A wearable walking aid has a housing of two shells at each hip, left and right mirrored. This is the shell on the body side. Datum: middle of the widest section, on the seam; x toward the neck, z away from the body.

- Seam outline, shared with the outer shell: nose at x = −50, 82 wide at x = 0, round neck 29 across, ending at x = 65.5. The outer shell's lip enters 2.2 deep, 1.15 inside the outline.
- Four 2.9 mm tapping screws with 5.5 mm heads come from the body side at (5, ±34) and (42, ±18), into bosses ending at z = −2.4.
- It sits on a plate at z = −20.5. Three spacers, 8 across and 5 long, stand on a 20 mm radius at 0, 135 and 225°, and carry a steel carrier.
- An M6 nut, 10 across flats, projects at x = −12.
- An arm, 16 wide, between z = −8 and −3, swings 72.5° each side of the nose about x = −12.
- Knocks and rain; no spring load. 20,000 a year.

The shell only encloses and locates, so I mould it in PP, which is tough and unaffected by rain, with a 2.2 mm wall. It is symmetric about x, so one mould serves both hips.

A flat foot, 50 mm across, stands 0.5 mm proud of the curved skin and sits on the plate. Sleeves round the three spacers end level with them, so the carrier traps the shell without extra fasteners. A 13 mm hole clears the nut.

The arm's half width of 8 mm takes about 12° at the nose, which brings its edge to 84.5°. The slot opens to 88° on each side, and its floor lies 0.8 mm under the arm.

Along the seam, a rebate 2.4 mm deep takes the 2.2 mm lip, so the skins meet before the lip bottoms. The screw heads sit in deep wells on 2 mm floors close behind the seam, which keeps the screws short. Skin, wells and sleeves have draft and pull straight along z.

CAD program (CadQuery, mm):

```python
"""Inner cover."""

import math
import cadquery as cq

HIP_OFFSET = 12  # from the widest section to the arm's axis, toward the nose
POD_NOSE, POD_NECK = 50, 65.5  # from the widest section to the nose and to the neck's end
POD_ROWS = [(0, 41, 21, 3.5, 20, 5), (4, 41, 21, 3.5, 20, 5), (18, 38, 21, 3.4, 20, 5), (30, 33, 20, 3, 20, 5), (40, 26.5, 17.5, 2.6, 18.5, 4),
            (48, 20, 16, 2.2, 16.5, 2.8), (56, 15.5, 14.7, 2, 14.7, 2), (62, 14.5, 14.5, 2, 14.5, 2), (86, 14.5, 14.5, 2, 14.5, 2)]
POD_WALL, POD_DRAFT = 2.2, 1.5
LIP_H = 2.2
LIP_SKIN = 1
LIP_END = 58
SHELF_Z = -LIP_H - 0.2
FOOT_D, FOOT_Z = 50, -20.5  # flat on which the pod sits on the hip plate
SLOT_Z, SLOT_ANGLE = -8.8, 88  # the arm's slot, to each side of the nose
COVER_SCREWS = [(5, 34), (5, -34), (42, 18), (42, -18)]
WELL_D, WELL_OD, WELL_WEB, WELL_FLOOR, WELL_HOLE, WELL_DRAFT = 6, 8.6, 5, 2, 3.2, 0.7
MOUNT_PCD = 40
SPACER_D = 8
SPACER_L = 5
SLEEVE_WALL = 1.6
NUT_HOLE = 13
MOUNT_ANGLES = (0, 135, 225)
CARRIER_Z = FOOT_Z + SPACER_L


def polar(r, angle):
    return r * math.cos(math.radians(angle)), r * math.sin(math.radians(angle))


MOUNTS = [polar(MOUNT_PCD / 2, a) for a in MOUNT_ANGLES]


def pod_section(x, half, high, n, side, base, slope):
    """Half a section across the pod, on one side of the seam. n: 2 an ellipse, 5 nearly square."""
    lean = min(slope * high, 0.6 * half)
    turns = [k * math.pi / 400 for k in range(401)]
    rise = [math.sin(t) ** (2 / n) if 0 < k < 400 else 0 for k, t in enumerate(turns)]
    fine = [cq.Vector(x, (half - lean * r) * math.copysign(abs(math.cos(t)) ** (2 / n), math.cos(t)), side * (base + (high - base) * r))
            for t, r in zip(turns, rise)]
    run = [0]
    for a, b in zip(fine, fine[1:]):
        run.append(run[-1] + (b - a).Length)
    points = [fine[0]]
    for k in range(1, 14):
        s = run[-1] * k / 14
        i = max(j for j, r in enumerate(run) if r <= s)
        points.append(fine[i] + (fine[i + 1] - fine[i]) * ((s - run[i]) / (run[i + 1] - run[i])))
    points.append(fine[-1])
    ways = [cq.Vector(0, -lean, way * side * high).normalized() * (run[-1] / 14) for way in (1, -1)]
    return cq.Wire.assembleEdges([
        cq.Edge.makeSpline(points, tangents=ways, parameters=list(range(15)), scale=False),
        cq.Edge.makeLine(points[-1], points[0]),
    ])


def evenly(rows, count=34):
    """Rows at even steps, on smooth curves through the given ones."""
    steps = [math.hypot(b[0] - a[0], max(abs(b[1] - a[1]), abs(b[2] - a[2]))) for a, b in zip(rows, rows[1:])]
    rates = [[(v - u) / h for u, v in zip(a, b)] for a, b, h in zip(rows, rows[1:], steps)]
    slopes = [rates[0], *([2 * p * q / (p + q) if p * q > 0 else 0 for p, q in zip(a, b)] for a, b in zip(rates, rates[1:])), rates[-1]]
    out = []
    for i in range(count):
        s, k = i * sum(steps) / (count - 1), 0
        while k < len(steps) - 1 and s > steps[k]:
            s, k = s - steps[k], k + 1
        t, h = s / steps[k], steps[k]
        out.append([(1 + 2 * t) * (1 - t) ** 2 * a + t * (1 - t) ** 2 * h * p + t * t * (3 - 2 * t) * b + t * t * (t - 1) * h * q
                    for a, b, p, q in zip(rows[k], rows[k + 1], slopes[k], slopes[k + 1])])
    return out


def with_neighbours(rows):
    return zip(rows, [rows[0], *rows], [*rows[1:], rows[-1]])


def pod_rows(side, wall):
    """From the oval nose to well past the neck's end, so far inside the skin."""
    rows = [(r[0], r[1], *(r[2:4] if side > 0 else r[4:])) for r in POD_ROWS]
    rows = [(r[0], *(r[i] - wall * math.hypot(1, (b[i] - a[i]) / (b[0] - a[0])) for i in (1, 2)), r[3]) for r, a, b in with_neighbours(rows)]
    rows[-1] = (rows[-1][0] + bool(wall), *rows[-1][1:])
    _, half, high, n = rows[0]
    nose = [(-(POD_NOSE - wall) * math.cos(a), half * math.sin(a), high * (1 - math.cos(a) ** n) ** (1 / n), 2 + (n - 2) * math.sin(a) ** 0.5)
            for a in map(math.radians, (4, 10, 17, 25, 34, 44, 55, 66, 78))]
    return nose + rows


def pod_body(side, wall=0.0):
    """The pod outside (1) or inside (-1) of its seam. With wall: the room in it, which reaches 1 past the seam and past the neck."""
    draft = lambda a, b: math.tan(math.radians(POD_DRAFT)) * min(math.hypot(1, (b[1] - a[1]) / (b[0] - a[0])), 4)
    return cq.Solid.makeLoft([pod_section(*r, side, -bool(wall), draft(a, b)) for r, a, b in with_neighbours(evenly(pod_rows(side, wall)))])


def seam(inset, end):
    """Points along the seam, so far inside it, from the neck round the nose and back."""
    edge = [tuple(row[:2]) for row in evenly(pod_rows(1, inset), 45) if row[0] < end]
    return [(x, -y) for x, y in edge[::-1]] + edge


def neck_end(side):
    """What lies beyond the neck's end face, which has draft."""
    return (
        cq.Workplane("XY")
        .box(25, 40, 40, centered=(False, True, True))
        .rotate((0, 0, 0), (0, 1, 0), -side)
        .translate((POD_NECK, 0, 0))
    )


def rebate():
    """Takes the outer cover's lip."""
    return (
        cq.Workplane("XY", origin=(0, 0, SHELF_Z))
        .spline(seam(LIP_SKIN, LIP_END + 4))
        .close()
        .extrude(-SHELF_Z)
    )


def arm_slot():
    outline = [(0, 0), polar(70, 180 - SLOT_ANGLE), (-70, 70), (-70, -70), polar(70, 180 + SLOT_ANGLE)]
    widening = 10 * math.tan(math.radians(2)) / math.sin(math.radians(SLOT_ANGLE))  # 2 degrees of draft on the slot's ends
    return (
        cq.Workplane("XY", origin=(-HIP_OFFSET, 0, SLOT_Z))
        .polyline(outline)
        .close()
        .workplane(offset=10)
        .center(widening, 0)
        .polyline(outline)
        .close()
        .loft(ruled=True)
    )


def screw_wells():
    return (
        cq.Workplane("XY", origin=(0, 0, SHELF_Z - WELL_FLOOR))
        .pushPoints(COVER_SCREWS)
        .circle(WELL_D / 2)
        .extrude(FOOT_Z, taper=-WELL_DRAFT)
    )


def foot_holes():
    return (
        cq.Workplane("XY", origin=(0, 0, FOOT_Z))
        .pushPoints([(-HIP_OFFSET, 0)])
        .circle(NUT_HOLE / 2)
        .pushPoints(MOUNTS)
        .circle(SPACER_D / 2 + 0.1)
        .extrude(SPACER_L, taper=-1)
    )


def inner_skin():
    foot = cq.Workplane("XY", origin=(0, 0, FOOT_Z)).circle(FOOT_D / 2).extrude(2, taper=-10)
    return cq.Workplane(obj=pod_body(-1)).union(foot).cut(neck_end(-1))


bosses = (
    cq.Workplane("XY", origin=(0, 0, SHELF_Z + 0.5))
    .pushPoints(COVER_SCREWS)
    .circle(WELL_OD / 2)
    .extrude(FOOT_Z, taper=-WELL_DRAFT)
)
webs = (  # webs to the wall
    cq.Workplane("XY", origin=(0, 0, SHELF_Z + 0.5))
    .pushPoints([(x, y + math.copysign(WELL_OD / 2, y)) for x, y in COVER_SCREWS[:2]])
    .rect(WELL_WEB, WELL_OD)
    .extrude(FOOT_Z, taper=-WELL_DRAFT)
)
sleeves = (
    cq.Workplane("XY", origin=(0, 0, CARRIER_Z))
    .pushPoints(MOUNTS)
    .circle(SPACER_D / 2 + SLEEVE_WALL)
    .extrude(-SPACER_L, taper=-2)
)
bosses = bosses.union(webs).union(sleeves)

screw_holes = (
    cq.Workplane("XY")
    .pushPoints(COVER_SCREWS)
    .circle(WELL_HOLE / 2)
    .extrude(SHELF_Z - WELL_FLOOR)
)

cover = (
    inner_skin()
    .cut(cq.Workplane(obj=pod_body(-1, POD_WALL)))
    .union(bosses.intersect(cq.Workplane(obj=pod_body(-1, POD_WALL / 2))))
    .cut(rebate())
    .cut(arm_slot())
    .cut(screw_wells())
    .cut(screw_holes)
    .cut(foot_holes())
)

result = cover
```
